Shredded leaves leave a blower upward and are turned nearly level by a duct 160 mm square inside, where the air moves at about 47 m/s; this is the wall on the outside of that turn, which they strike. It is welded between two flat side plates 160 mm apart, starting square on a flange and ending against a square-to-round piece. From the centre of the flange's top face, its inner face starts 80 mm back and must end 482 mm up and 398 mm forward, having turned 86 degrees; the duct sits high on a machine that is kept light, works outdoors, and sells 1,200 a year.

The leaves should slide along the wall and not hit it, so I want one long, smooth curve. Between the given ends there is room for an inner radius of 385 mm, with a 90 mm straight at the flange and 120 mm at the far end. The straights let both ends meet their neighbours squarely.

Mitred flats would be as easy to cut, but every kink would be a seam for leaves to strike.

The wall is 2 mm S235, because it is high up and each extra millimetre would add about 1 kg. It is laser cut as a plain strip 160 mm wide and about 790 mm long, and rolled. At nearly 200 times the thickness the radius rolls easily.

The part in FreeCAD (millimetres):

```python
"""Outer wall: X is up and Y forward, from the centre of the flange's top face."""

import math

import FreeCAD as App
import Part
from FreeCAD import Vector

SKIN = 2
DUCT, ELBOW_R, ELBOW_ANGLE, ELBOW_RISE, ELBOW_RUN = 160, 305, 86, 90, 120


def elbow_point(radius, angle, run=0):
    """A point on the bend, or a straight run past it."""
    a = math.radians(angle)
    return Vector(
        ELBOW_RISE + radius * math.sin(a) + run * math.cos(a),
        ELBOW_R - radius * math.cos(a) + run * math.sin(a),
        -DUCT / 2,
    )


inner = ELBOW_R + DUCT / 2
outer = inner + SKIN

outer_start = Vector(0, ELBOW_R - outer, -DUCT / 2)
outer_bend = [elbow_point(outer, a) for a in (0, ELBOW_ANGLE / 2, ELBOW_ANGLE)]
outer_end = elbow_point(outer, ELBOW_ANGLE, ELBOW_RUN)
inner_end = elbow_point(inner, ELBOW_ANGLE, ELBOW_RUN)
inner_bend = [elbow_point(inner, a) for a in (ELBOW_ANGLE, ELBOW_ANGLE / 2, 0)]
inner_start = Vector(0, ELBOW_R - inner, -DUCT / 2)

profile = Part.Wire([
    Part.LineSegment(outer_start, outer_bend[0]).toShape(),
    Part.Arc(*outer_bend).toShape(),
    Part.LineSegment(outer_bend[2], outer_end).toShape(),
    Part.LineSegment(outer_end, inner_end).toShape(),
    Part.LineSegment(inner_end, inner_bend[0]).toShape(),
    Part.Arc(*inner_bend).toShape(),
    Part.LineSegment(inner_bend[2], inner_start).toShape(),
    Part.LineSegment(inner_start, outer_start).toShape(),
])

result = Part.Face(profile).extrude(Vector(0, 0, DUCT))
Part.show(result)
```
